A suction fan in a window cleaning robot needs a carrier for its motor, 50,000 a year, in damp air. It lies between a bowl below and a dome above, both 77 mm outside and 73.4 mm inside, with the dome's foot 2 mm above the bowl's rim. A 66 mm impeller turns below at up to 24,000 rpm, its flat back 1.5 mm under the bowl's rim, and the air leaving its edge must pass up into the dome. The 35 mm, 76 g motor stands above, with its face 4.3 mm over the rim, a 10 mm nose reaching 2 mm down and three M2.5 holes on a 22 mm circle, at 0, 120 and 240 degrees. On a radius of 43.5 mm, four 2.9 mm screws at 15, 105, 195 and 285 degrees clamp the stack, and 3 mm pegs at 135 and 300 degrees place it.

The impeller runs only 1.5 mm below the bowl's rim, so the motor's screw heads can't hang from a flat plate. The middle is therefore raised by 2.3 mm. Heads 2.1 mm high then stay 1.7 mm clear of the impeller.

I mould the plate in PA6-GF30, 2 mm thick, for stiffness under a fast motor. The raised middle also puts the motor's face where its shaft length needs it. A 10.1 mm hole centres the nose.

Air passes through a ring of eight slots between radii of 30 and 35 mm. Bridges 4.5 mm wide separate them, and about 820 mm² stay open.

A low rim on each face, 73.1 mm across, enters bowl and dome and centres them. Six ears carry the holes for screws and pegs. Pegs and screws together let the plate be fastened one way only: turned by 195 degrees it still drops onto the pegs, but its screw holes then miss the screws by 15 degrees.

CAD program (CadQuery, mm):

```python
"""Fan plate. Z is the fan's axis and points up; the bowl's rim lies at z = 25.5."""

import math
import cadquery as cq

LEAD_IN = 0.3
CLEAR = 3.3
EAR = 2.0
FAN_R, FAN_WALL, FAN_SCREW_R, FAN_EAR_R, FAN_EAR_ANGLES = 38.5, 1.8, 43.5, 3.8, (15, 105, 195, 285)
FAN_DOWEL_ANGLES, FAN_DOWEL_EAR_R = (135, 300), 3.2  # with the screws, these let bowl, plate and dome be fastened one way only
FAN_PLATE_Z, FAN_DECK_Z, FAN_DECK_R, FAN_SLOTS = 25.5, 27.8, 19, 8
FAN_MOTOR_PCD = 22
FAN_MOTOR_NOSE_D = 10
FAN_MOTOR_Z = FAN_DECK_Z + EAR


def polar(radius, degrees):
    return radius * math.cos(math.radians(degrees)), radius * math.sin(math.radians(degrees))


def holes(spots, diameter, z0, z1):
    return cq.Workplane("XY", origin=(0, 0, z0)).pushPoints(spots).circle(diameter / 2).extrude(z1 - z0)


def turned(points):
    """Revolves an outline of (radius, z) about Z."""
    return cq.Workplane("XZ").polyline(points).close().revolve(360, (0, 0), (0, 1))


FAN_SCREWS = [polar(FAN_SCREW_R, angle) for angle in FAN_EAR_ANGLES]
FAN_DOWELS = [polar(FAN_SCREW_R, angle) for angle in FAN_DOWEL_ANGLES]
FAN_MOTOR_SCREWS = [polar(FAN_MOTOR_PCD / 2, angle) for angle in (0, 120, 240)]


def fan_ears(body, z0):
    for angles, r in ((FAN_EAR_ANGLES, FAN_EAR_R), (FAN_DOWEL_ANGLES, FAN_DOWEL_EAR_R)):
        ear = (
            cq.Workplane("XY", origin=(0, 0, z0))
            .moveTo(FAN_R - 1.2, -r)
            .lineTo(FAN_SCREW_R, -r)
            .threePointArc((FAN_SCREW_R + r, 0), (FAN_SCREW_R, r))
            .lineTo(FAN_R - 1.2, r)
            .close()
            .extrude(EAR)
        )
        for angle in angles:
            body = body.union(ear.rotate((0, 0, 0), (0, 0, 1), angle))
    return body.cut(holes(FAN_SCREWS + FAN_DOWELS, CLEAR, z0, z0 + EAR))


top, spigot = FAN_PLATE_Z + EAR, FAN_R - FAN_WALL - 0.15
plate = turned([
    (FAN_MOTOR_NOSE_D / 2 + 0.05, FAN_DECK_Z), (FAN_DECK_R - 2, FAN_DECK_Z), (FAN_DECK_R, FAN_PLATE_Z),
    (spigot - 1.1, FAN_PLATE_Z), (spigot - 1.1, FAN_PLATE_Z - 1.2),
    (spigot - LEAD_IN, FAN_PLATE_Z - 1.2), (spigot, FAN_PLATE_Z - 0.8), (spigot, FAN_PLATE_Z),
    (FAN_R, FAN_PLATE_Z), (FAN_R, top), (spigot, top), (spigot, top + 0.8),
    (spigot - LEAD_IN, top + 1.2), (spigot - 1.1, top + 1.2), (spigot - 1.1, top),
    (FAN_DECK_R + 1, top), (FAN_DECK_R - 1, FAN_MOTOR_Z), (FAN_MOTOR_NOSE_D / 2 + 0.05, FAN_MOTOR_Z),
])
plate = fan_ears(plate, FAN_PLATE_Z)

spokes = (
    cq.Workplane("XY", origin=(0, 0, FAN_PLATE_Z))
    .polarArray(spigot - 4, FAN_EAR_ANGLES[0], 360, FAN_SLOTS)
    .rect(8, 4.5)
    .extrude(EAR)
)
slots = (
    cq.Workplane("XY", origin=(0, 0, FAN_PLATE_Z))
    .circle(spigot - 1.6)
    .circle(spigot - 6.5)
    .extrude(EAR)
    .cut(spokes)
)
plate = plate.cut(slots).cut(holes(FAN_MOTOR_SCREWS, 2.8, FAN_DECK_Z, FAN_MOTOR_Z))

result = plate
```
